Pesticide mix is poured into a drone's 10-litre HDPE tank through this part, 300 of which are needed a year. It joins a spout that is flat on top, 78 mm across and 3 mm thick, with a 54 mm hole, and the joint must never leak or work loose. Above, it takes a screw cap with the S60 x 6 canister thread over 15.5 mm, 20 mm deep inside, with a flat seal from 48 to 61 mm in diameter that squeezes to 1.2 mm; the cap is tightened by hand, often in gloves.

HDPE is the one sensible material, since it welds to the tank and stands the same liquids. At 300 a year a mould with slides for the outside thread isn't worth its price, so the neck is turned from bar or tube.

Being round, it can be spun into the spout and welded there by friction. A 53.6 mm spigot, 4 mm long, centres it in the hole, and a 74 x 4 mm flange gives a weld ring 10 mm wide on the spout's flat top. A spigot exactly as wide as the hole could bind and melt there before the flange is down, so this one is 0.4 mm smaller, which gives it 0.2 mm all round to spin in.

The neck stands 28 mm high. With the seal squeezed, the cap's rim then stops 9.2 mm above the spout, 5 mm clear of the flange, so the seal closes first. The whole 15.5 mm of cap thread engages, about two and a half turns. A 4.5 mm relief below the thread lets the tool run out. The 48 mm bore leaves 3 mm of wall under the thread's root.

CAD program (build123d, mm):

```python
"""Filler neck. Spin-welded into the spout."""

from build123d import *

LEAD_IN = 0.5
NECK_BORE, NECK_PILOT, NECK_FLANGE, NECK_H = 48, 54, 74, 28
SPIGOT_D = NECK_PILOT - 0.4  # room to spin in the spout's hole
NECK_THREAD = 60
NECK_DEPTH = 3
NECK_RELIEF = 4.5


def turned(outline, mode=Mode.ADD):
    """Revolves an outline of (radius, z) about z, at the current locations."""
    add(Solid.revolve(Face(Wire.make_polygon([(r, 0, z) for r, z in outline])), 360, Axis.Z), mode=mode)


NECK_ROOT = NECK_THREAD / 2 - NECK_DEPTH
NECK_ABOVE = [(NECK_ROOT + 0.5, NECK_H), (NECK_THREAD / 2, NECK_H - NECK_DEPTH + 0.5), (NECK_THREAD / 2, 4 + NECK_RELIEF), (NECK_ROOT - 0.1, 4 + NECK_RELIEF), (NECK_ROOT - 0.1, 4), (NECK_FLANGE / 2, 4), (NECK_FLANGE / 2, 0)]
NECK_BELOW = [(SPIGOT_D / 2 - LEAD_IN, -4), (SPIGOT_D / 2, LEAD_IN - 4), (SPIGOT_D / 2, 0)]

with BuildPart() as neck:
    turned([(NECK_BORE / 2, NECK_H), *NECK_ABOVE, *NECK_BELOW[::-1], (NECK_BORE / 2, -4)])

result = neck.part
```
